- Ties one top corner of a leg's side plate to the robot's frame above it.
- Datum: the frame's underside, z = 0; y runs outward from the plate's centreline.
- Plate: 4 mm thick aluminium, upright, its top at z = 0. Its edge is at y = 24 there, and moves in by 0.11 mm for each mm down. It has a 2.2 mm hole at y = 20, z = -4.5.
- Frame: 3 mm aluminium, with a 2.7 mm hole above the plate's mid-plane at y = 27. It ends at y = 31.
- Load: landings press plate and frame together directly. At each take-off the plate pulls down on this part with up to 130 N.
- Room: a soft battery lies 7 mm from the plate's mid-plane, so nothing sharp may face it. Propeller blades pass 12 mm below the frame.
- Twenty a year.

The plate pulls at y = 20, but the frame can only hold at y = 27, so the part pivots on its outer heel at y = 31. The screw then sees 130 × 11 / 4 ≈ 360 N. A threaded insert could pull out of nylon under that, hop after hop. Instead an M2.5 screw runs through 6 mm of nylon into a steel nut in a pocket from below. The nut bears on about 16 mm², some 22 MPa.

The body is a fork, 12 mm wide and 10 mm high, which clears both battery and blades. Its 4.3 mm slot follows the plate's sloping edge with 0.3 mm to spare, and the heel beyond it is solid. An M2 bolt crosses the fork through the plate. Its head and nut lie in pockets 2.8 mm deep, so the battery meets only nylon.

I print it in PA12 with the cheeks lying in the layers. Hexagonal pockets cost nothing that way, and the same piece fits all four corners.

CAD program (build123d, mm):

```python
"""Leg bracket. A fork over a side plate's top corner. Its top is z = 0, and y runs outward from the plate's centreline."""

from build123d import *

DOWN = (Align.CENTER, Align.CENTER, Align.MAX)
SIDES = (-1, 1)
CUT = Mode.SUBTRACT
CLEAR = {2: 2.2, 2.5: 2.7, 3: 3.2}  # ISO 273, fine series
NUT = {2: (4, 1.6), 2.5: (5, 2), 3: (5.5, 2.4)}  # ISO 4032: across flats, height
PRINT_PLAY = 0.3  # printed part that slides on its mate
NUT_PLAY = 0.1  # a nut is pushed home in its printed pocket
GUIDE_SPAN = 57
PLATE_T, PLATE_L, PLATE_FOOT_W, PLATE_TOP_W = 4, 209, 14, 48
PLATE_BOLT_Y, PLATE_BOLT_DROP = 20, 4.5
CORNER_W, CORNER_H, CORNER_FROM, CORNER_TO, CORNER_SLOPE = 12, 10, 16.5, 31, 4
CORNER_SCREW_Y, CORNER_POCKET = 27, 2.8  # bolt and nut lie sunk, so that the battery meets only nylon
CORNER_M, CORNER_NUT_DROP = 2.5, 6  # the leg hangs on these screws at each take-off, so each goes through its bracket into a sunk nut


def plate_half_width(height):
    return (PLATE_FOOT_W + (PLATE_TOP_W - PLATE_FOOT_W) * max(height - GUIDE_SPAN, 0) / (PLATE_L - GUIDE_SPAN)) / 2


plate_edge = [(plate_half_width(PLATE_L - drop) + PRINT_PLAY, -drop) for drop in (CORNER_H, 0)]
with BuildPart() as bracket:
    with BuildSketch(Plane.YZ) as side:
        Polygon((CORNER_FROM, 0), (CORNER_FROM, -CORNER_H), (CORNER_TO - CORNER_SLOPE, -CORNER_H), (CORNER_TO, CORNER_SLOPE - CORNER_H), (CORNER_TO, 0), align=None)
        fillet(side.vertices().filter_by_position(Axis.Y, -CORNER_H, -1), 1.5)
    extrude(amount=CORNER_W / 2, both=True)
    with BuildSketch(Plane.YZ):
        Polygon((0, 0), (0, -CORNER_H), *plate_edge, align=None)
    extrude(amount=(PLATE_T + PRINT_PLAY) / 2, both=True, mode=CUT)
    with Locations(Location((0, PLATE_BOLT_Y, -PLATE_BOLT_DROP), (0, 90, 0))):
        Cylinder(CLEAR[2] / 2, CORNER_W, mode=CUT)
    for s in SIDES:
        with BuildSketch(Plane.YZ.offset(s * CORNER_W / 2)):  # the nut lies in one pocket and the head in the other
            with Locations((PLATE_BOLT_Y, -PLATE_BOLT_DROP)):
                RegularPolygon((NUT[2][0] + NUT_PLAY) / 2, 6, major_radius=False, rotation=30)
        extrude(amount=-s * CORNER_POCKET, mode=CUT)
    with Locations((0, CORNER_SCREW_Y)):
        Cylinder(CLEAR[CORNER_M] / 2, CORNER_H, align=DOWN, mode=CUT)
    with BuildSketch(Plane.XY.offset(-CORNER_NUT_DROP)):
        with Locations((0, CORNER_SCREW_Y)):
            RegularPolygon((NUT[CORNER_M][0] + NUT_PLAY) / 2, 6, major_radius=False)
    extrude(amount=-CORNER_H, mode=CUT)

result = bracket.part
```
